The housing holds a robot's shoulder gear and bolts it to the stand. Measure forward from the stand's face, which has a 146 mm bore with an O-ring in its mouth, eight M8 threads on 182 mm and an 8 mm dowel. The gear's fixed ring, 135 mm across, seats at 14.4 mm, with twelve M6 screws on 120 mm from behind; the motor's housing is centred in the same bore. In front of it a flexing cup needs 105 mm of clear bore. A bearing 120 mm across and 16 wide has its rear at 48 mm, and a cap clamps it, 0.3 mm clear of a face at 67 mm, with eight M5 screws and two 6 mm dowels on 133 mm. From 49 mm forward the arm turns round the housing, 152 mm inside and 164 outside. An end stop twists it with 1,150 N m. Solvent mist outside, 20 mbar inside; 60 a year.

Gear, motor and bearing must share one axis, so the part is turned, from 6061 hollow bar. The 135 mm bore carries the gear's ring and centres the motor. Then come the 105 mm room for the cup and the 120 mm bearing seat, with a ledge 7.5 mm wide behind the bearing.

Outside, a 200 mm foot takes the screws, then a cone narrows to 166 mm, almost flush with the turning arm. The nose is 146 mm, which leaves 3 mm to the arm's bore.

The M8 heads sink in 14 mm pockets through the cone, down to seats 12 mm from the stand. To hold 1,150 N m by friction of 0.15, each screw must clamp 1,150 / (8 × 0.091 × 0.15) = 10.5 kN, which the aluminium under the head bears at about 150 MPa.

A collar of 145.9 mm enters the stand's bore, and the foot's flat face presses on the O-ring round it. A recess at the nose takes an O-ring under the cap.

The part in build123d (millimetres):

```python
"""A1 gear housing."""

from dataclasses import dataclass
from functools import cache
from math import ceil, cos, radians, sin, tan
from build123d import *

A1_RANGE = 120
MOUNT_PLAY = 0.1  # off a pilot that goes into a milled bore, and off a bearing cap's
DOWEL_GRIP, DOWEL_PLAY = 0.03, 0.1  # a dowel's hole under it where it is pressed in, and over it where it slips in
NIP = 0.3  # the bearing cap stays so far clear of the nose, so that its screws clamp the bearing's outer ring at its least width too
LEAD_IN = 0.5
RING_GROOVE_W = 1.9
RING_GROOVE_H = 1.15
DRILL_POINT = 140
PITCH = {2: 0.4, 2.5: 0.45, 3: 0.5, 4: 0.7, 5: 0.8, 6: 1, 8: 1.25, 20: 2.5}
CLEARANCE = {2: 2.4, 2.5: 2.9, 3: 3.4, 4: 4.5, 5: 5.5, 6: 6.6, 8: 9}
COUNTERBORE = {3: 6, 4: 7.5, 5: 9.5, 6: 11, 8: 14}
CAP = "ISO4762"


class LARGE:
    """What the shoulder and elbow drives share behind the gear."""

    name = "Large"
    tube, tube_bore, tube_seat, tube_ring = 22, 18, 21.5, 20
    shaft_bore, seat, ring_seat = 24, 35, 30
    tube_seal, tube_bearing, tube_bearing_name = (22, 28, 4), (20, 27, 4), "6704"  # between rotor shaft and cable tube
    bearing, bearing_name, bearing_grams = (40, 52, 7), "6808", (15, 18)
    lip, wall, boss, spring = 2, 9, 60, (51.6, 46.5, 0.5, 2.4, 3.9)  # spring: wave washer's diameters, strip, working and free height
    key, key_depth = (5, 10), 3
    clip, clip_groove, clip_band, clip_lug = 1.5, 33, 3.9, 5.6  # DIN 471
    brake_d, brake_bore, brake_pcd, brake_m, brake_hub = 86, 48, 76, 4, 12
    ring, reader, reader_screw, reader_m, reader_lead = 49, (18.5, 33), 30, 2.5, 29
    post_angle, reader_angles = 0, (65, 270)  # the motor's reader, the output's
    lead_r, lead_angles = 41, {"motor encoder": 90, "output encoder": 277, "brake": 72}  # the sockets under the board's rim
    board_d, board_bore, board_flat = 92, 21, None
    sockets = {  # kind, x, y, angle, on the underside
        "motor": ("Motor plug", 42 * cos(radians(30)), -21, -30, False),
        "power rim": ("Power angle plug", 42 * cos(radians(30)), 21, 30, False),
        "power centre": ("Power plug", -26, 0, 0, False),
        "bus rim": ("Bus plug", 12, 22, 0, False),
        "bus centre": ("Bus plug", -16, -22, 0, False),
    }


ENCODER_PLATE_T = 5
RING_T = 2
RING_GAP = 0.3
BOARD_T = 1.6
BOARD_POST = 15
GEAR_SCREWS = 12
MAGNET_OUT = 2
STOP_GAP = 1
STOP_OVER = 2
CAP_DOWEL_DEPTH = 8.5


def stacked(j):
    """Works out where each part of a drive lies along its axis. z = 0 is the mounting face, and the output points to -z."""
    r = j.rear
    j.race0 = j.nose + j.spigot
    j.race1 = j.race0 + j.race[2]
    j.hub0 = j.race0 + j.spigot
    j.cup0 = j.race1 + j.hub_t
    j.cup1 = j.cup0 + j.boss_t
    j.gear0 = j.cup0 + j.cup_drop
    j.gear1 = j.gear0 + j.gear_w
    j.cam0, j.cam1 = j.gear0 - 3, j.gear1 + 1
    j.cap0 = j.nose - j.cap_t
    j.cap1 = j.nose - NIP if j.stop_angle else j.nose
    j.rim1 = j.cap0 - j.rim_gap
    j.rim0 = j.rim1 - j.rim_t
    j.lug0 = j.rim1 + STOP_GAP if j.stop_angle else j.cap0
    j.dog1 = j.cap0 - STOP_GAP if j.stop_angle else j.rim1
    j.shield1 = j.gear1 + j.shield_t
    j.collar1 = j.shield1 + 3
    j.spring0 = j.cam1 + r.lip
    j.front0 = j.spring0 + r.spring[3]
    j.front1 = j.front0 + r.bearing[2]
    j.stack0 = max(j.front1 + 1 + MAGNET_OUT, j.shield1 + 1.5 + j.coil_out)
    j.stack1 = j.stack0 + j.stack
    j.wall0 = j.stack1 + j.coil_out + 2.5
    j.brake0 = j.wall0 + r.wall
    j.rear0 = j.brake0 - r.bearing[2]  # the fixed bearing: brake and brake hub hold its rings, so the gear's thrust can't shift the encoder
    j.plate0 = j.brake0 + j.brake_l
    j.plate1 = j.plate0 + ENCODER_PLATE_T
    j.ring0 = j.plate1 - RING_GAP - RING_T
    j.tail1 = j.ring0 - 1
    j.tail0 = j.tail1 - r.tube_bearing[2]
    j.shaft0 = j.cam0 - r.clip - 2.1
    j.board0 = j.plate1 + BOARD_POST
    j.board1 = j.board0 + BOARD_T
    j.coil_bore, j.coil_d = j.gap_d + 2.6, j.motor_d - 2 * j.stack_rim
    j.coil_r = (j.coil_bore + j.coil_d) / 4
    return j


@stacked
class A1:
    name, rear, speed = "A1", LARGE, 75
    size, ratio, rated, peak, gear_grams = 40, 120, 294, 617, (850, 340, 400)
    gear_d, gear_w, gear_pcd, gear_m, gear_l, teeth_d, cup_room = 135, 17, 120, 6, 40, 101.6, 105
    cup_drop, boss_d, boss_t, boss_bore, cup_pcd, cup_m, cup_l, washer_t = 28.6, 64, 8.5, 32, 50, 6, 22, 3
    race, race_pitch, race_kn, race_grams, seal = (80, 120, 16), 99, 42.1, (298, 402), (90, 100, 7)
    motor_d, stack, coil_out, gap_d, rotor_bore, stack_rim, slots, poles = 100, 30, 6, 75, 62, 2.5, 24, 28  # the 100 x 15 frame with a double stack
    torque, motor_peak, amps, wire, motor_grams = 4.3, 12, 17.2, 2.6, (760, 290)
    barrel, shield_t, brake_torque, brake_watts, brake_l, brake_grams = 108, 7, 5, 12, 25, (630, 130)
    nose, nose_d, spigot, hub_t, collar = -67, 146, 3, 5, 146
    base_d, base_t, base_cone = 200, 48, (14, 166, 40)  # the cone: height of its foot, diameter and height of its top
    mount, mount_seat, mount_dowel = (182, 8, 0, 8, 20), 12, (8, 16, -22.5)  # screws: circle, count, phase, M, length; dowel: d, length, angle
    cap_t, cap_screws, cap_dowel = 9, (133, 8, 0, 5, 14), (6, 67.5)  # two dowels: d, angle
    rim_gap, rim_t, rim_d, pilot, dish, web, hub_screws = 24, 15, 146, 106, 79, 10, (63, 8, 22.5, 8, 22)
    hub_dowels = (68, 6, 16, 0)  # two: circle, d, length, angle
    link, link_t, link_dowel, exit_angle = (122, 8, 0, 8, 18), 10, (8, 16, 22.5), -22.5  # the harness leaves between two link screws
    stop_angle, buffer, buffer_r = A1_RANGE + STOP_OVER, (22, 30, 21), 60.5  # the buffer's width, thickness and height, and the radius of its middle


FLIP = Rot(180, 0, 0)


class R(float):
    """Marks a corner of a section as rounded, not chamfered."""


def section(*corners, plane=Plane.XZ):
    """Half a turned piece. A corner is (diameter, z), with a chamfer or R(radius) as its third entry."""
    with BuildSketch(plane) as half:
        Polygon(*[(d / 2, z) for d, z, *_ in corners], align=None)
        for d, z, *edge in corners:
            if edge:
                corner = half.vertices().sort_by_distance((d / 2, z, 0))[0]
                (fillet if isinstance(edge[0], R) else chamfer)(corner, edge[0])
    return half.sketch


def polar(radius, angle):
    return radius * cos(radians(angle)), radius * sin(radians(angle))


def circle_of(d, count, phase=0):
    return [polar(d / 2, phase + 360 * k / count) for k in range(count)]


def facing(points, z, way):
    """Places on the level z from which a drill or screw goes along way * Z."""
    return [Pos(x, y, z) * (FLIP if way > 0 else Location()) for x, y in points]


@dataclass
class Holes:
    """Like holes, each drilled along the -Z of its place."""

    name: str
    places: list
    d: float
    depth: float
    through: bool = True
    tap: float = 0
    pitch: float = 0
    tap_depth: float = 0
    ream: bool = False
    bore: float = 0
    bore_depth: float = 0
    sink: float = 0
    point: float = DRILL_POINT

    @property
    def drilled(self):
        return round(self.d - 0.1 * self.ream, 1)

    def cutter(self):
        pilot = self.drilled
        end = self.depth + (0.5 if self.through else self.ream)
        point = 0 if self.through else pilot / 2 / tan(radians(self.point / 2))
        if self.through:
            steps = [(self.tap or self.d, end)]
        elif self.tap or self.ream:
            full = self.tap_depth or self.depth
            steps = [(self.tap or self.d, full), (pilot, full), (pilot, end)]
        else:
            steps = [(self.d, end)]
        top = steps[0][0]
        if self.bore:
            mouth = [(self.bore, -0.5), (self.bore, self.bore_depth), (top, self.bore_depth)]
        elif self.sink:
            mouth = [(self.sink + 1, -0.5), (top, (self.sink - top) / 2)]
        else:
            mouth = [(top, -0.5)]
        with BuildPart() as cutter:
            revolve(section((0, 0.5), *[(d, -z) for d, z in mouth + steps], (0, -end - point)), Axis.Z)
        return cutter.part


def drill(patterns):
    for holes in patterns:
        cutter = holes.cutter()
        add([place * cutter for place in holes.places], mode=Mode.SUBTRACT)


def tap_drill(m, pitch):
    return round(m - pitch + 0.01, 1)


def tapped(name, places, m, engaged=None, through=None):
    """Tapped right through that thickness, or blind for a screw that goes in so far."""
    pitch = PITCH[m]
    if through:
        return Holes(name, places, tap_drill(m, pitch), through, tap=m, pitch=pitch)
    thread = ceil(2 * (engaged + 1.5 * pitch)) / 2
    return Holes(name, places, tap_drill(m, pitch), thread + round(1.5 * pitch + 0.15, 1), False, m, pitch, thread)


def dowelled(name, places, d, depth, through=True, fit=DOWEL_PLAY):
    return Holes(name, places, round(d + fit, 2), depth, through, ream=True)


@dataclass
class Screws:
    """Screws along Z, whose heads bear at seat and whose threads begin at face."""

    name: str
    points: list
    m: float
    length: float
    seat: float
    face: float
    kind: str = CAP

    @property
    def way(self):
        return 1 if self.face > self.seat else -1

    @property
    def places(self):
        return facing(self.points, self.seat, self.way)

    def threads(self, through=None):
        return tapped(self.name, facing(self.points, self.face, self.way), self.m, self.length - abs(self.face - self.seat), through)

    def clearance(self, z0=None, z1=None):
        """Their holes through a piece from z0 to z1, counterbored where it rises over the seat."""
        z0, z1 = self.seat if z0 is None else z0, self.face if z1 is None else z1
        sunk = max((self.seat - z0) * self.way, 0)
        return Holes(self.name, facing(self.points, z0, self.way), CLEARANCE[self.m], abs(z1 - z0), bore=COUNTERBORE[self.m] if sunk else 0, bore_depth=sunk)


def screw_circle(name, pattern, seat, face, kind=CAP):
    d, count, phase, m, length = pattern
    return Screws(name, circle_of(d, count, phase), m, length, seat, face, kind)


def ring_recess(d, z, way, depth=RING_GROOVE_H):
    """Corners of an O-ring's recess in the mouth of the bore d, which runs from z along way."""
    return [(d, z + way * depth, 0.3), (d + 2 * RING_GROOVE_W, z + way * depth), (d + 2 * RING_GROOVE_W, z)]


def mount_screws(j):
    return screw_circle("mounting screws", j.mount, -j.mount_seat, 0)


def cap_screws(j):
    return screw_circle("bearing cap screws", j.cap_screws, j.cap0 + j.cap_screws[3] + 0.2, j.nose)


def gear_screws(j):
    return screw_circle("circular spline screws", (j.gear_pcd, GEAR_SCREWS, 15, j.gear_m, j.gear_l), j.shield1 + j.shield_t, j.gear0)


def mount_dowel_point(j):
    return [polar(j.mount[0] / 2, j.mount_dowel[2])]


def cap_dowel_points(j):
    return circle_of(j.cap_screws[0], 2, j.cap_dowel[1])


def gear_housing_section(j):
    if j.base_cone:
        foot, top_d, top = j.base_cone
        base = [(j.nose_d, j.nose, LEAD_IN), (j.nose_d, -j.base_t), (top_d, -j.base_t, 1), (top_d, -top, R(15)), (j.base_d, -foot, R(8))]
    elif j.nose_d < j.base_d:
        base = [(j.nose_d, j.nose, LEAD_IN), (j.nose_d, -j.base_t), (j.base_d, -j.base_t, 0.3)]
    else:
        base = [(j.base_d, j.nose, LEAD_IN)]
    return section(*ring_recess(j.race[1], j.nose, 1, j.cap1 + RING_GROOVE_H - j.nose), *base, (j.base_d, 0, 0.3), (j.collar - MOUNT_PLAY, 0), (j.collar - MOUNT_PLAY, j.collar1, LEAD_IN),
                   (j.gear_d, j.collar1, LEAD_IN), (j.gear_d, j.gear0), (j.cup_room, j.gear0, LEAD_IN), (j.cup_room, j.race1, LEAD_IN), (j.race[1], j.race1))


def gear_housing_holes(j):
    d, length, _ = j.mount_dowel
    dowel = dowelled("mounting dowel", facing(mount_dowel_point(j), 0, -1), d, length / 2 if j.base_cone else j.base_t, not j.base_cone)
    cap = [dowelled("bearing cap dowels", facing(cap_dowel_points(j), j.nose, 1), j.cap_dowel[0], CAP_DOWEL_DEPTH, False, -DOWEL_GRIP)] if j.stop_angle else []
    return [mount_screws(j).clearance(-j.base_t), cap_screws(j).threads(None if j.nose_d < j.base_d else j.base_t), gear_screws(j).threads(), dowel, *cap]


@cache
def make_gear_housing(j):
    with BuildPart() as housing:
        revolve(gear_housing_section(j), Axis.Z)
        drill(gear_housing_holes(j))
    return housing.part


def point(frame, *xyz):
    return [round(v, 3) for v in (frame * Pos(*xyz)).position]


result = make_gear_housing(A1)
```
